In a servo motor the front ball bearing fixes the shaft lengthwise. Its outer ring drops into a bored hub from behind and must be pressed onto the shoulder there, without play.

Take the hub's rear face as z = 0, rearward positive.

- Outer ring: 47 mm outside, standing 0.15 proud of the hub.
- Inner ring: 28.6 mm outside, turning at up to 6,000 rpm; nothing may touch it or the bearing's shield.
- Three M3 threads in the hub, on radius 27.8, 120° apart; screw heads 5.5 across and 2 high.
- The winding's resin begins at z = 4.85, from radius 20.6 outward; the housing's bore is 73.
- Thrust: 100 N rearward.
- Closed in, greasy, about 105 °C.
- 20,000 a year.

Resin at 4.85 mm and screw heads of 2 mm leave less than 3 mm for the clamp, so it is a flat plate. I take 2 mm of S355: lying on the proud ring, with screws in, it ends at 4.15 mm and clears the resin by 0.7 mm.

The 41 mm bore lets the plate press on the outermost 3 mm of the bearing's face and keeps it well off the inner ring. Because the ring stands 0.15 mm above the hub, the screws load the bearing first, and no play can remain.

The outside is 65 mm. That leaves 3 mm of metal beyond the 3.4 mm screw holes, and 4 mm to the housing all round. A full ring, rather than three separate tabs, goes in as one piece and spreads the pressure between the screws.

It is stamped, tumbled to take the burr off near the bearing, and zinc plated.

CAD program (CadQuery, mm):

```python
"""Bearing clamp. Here z = 0 is the plate's face on the outer ring, 0.15 behind the hub's rear face; z runs rearward."""

import cadquery as cq

relief_d = 41
clamp_d, clamp_t = 65, 2
clamp_r = 27.8
clamp_screws = 3
m3_clear = 3.4

result = (
    cq.Workplane("XY")
    .circle(clamp_d / 2)
    .circle(relief_d / 2)
    .extrude(clamp_t)
    .faces(">Z")
    .workplane(origin=(0, 0, clamp_t))
    .polarArray(clamp_r, 0, 360, clamp_screws)
    .hole(m3_clear)
)
```
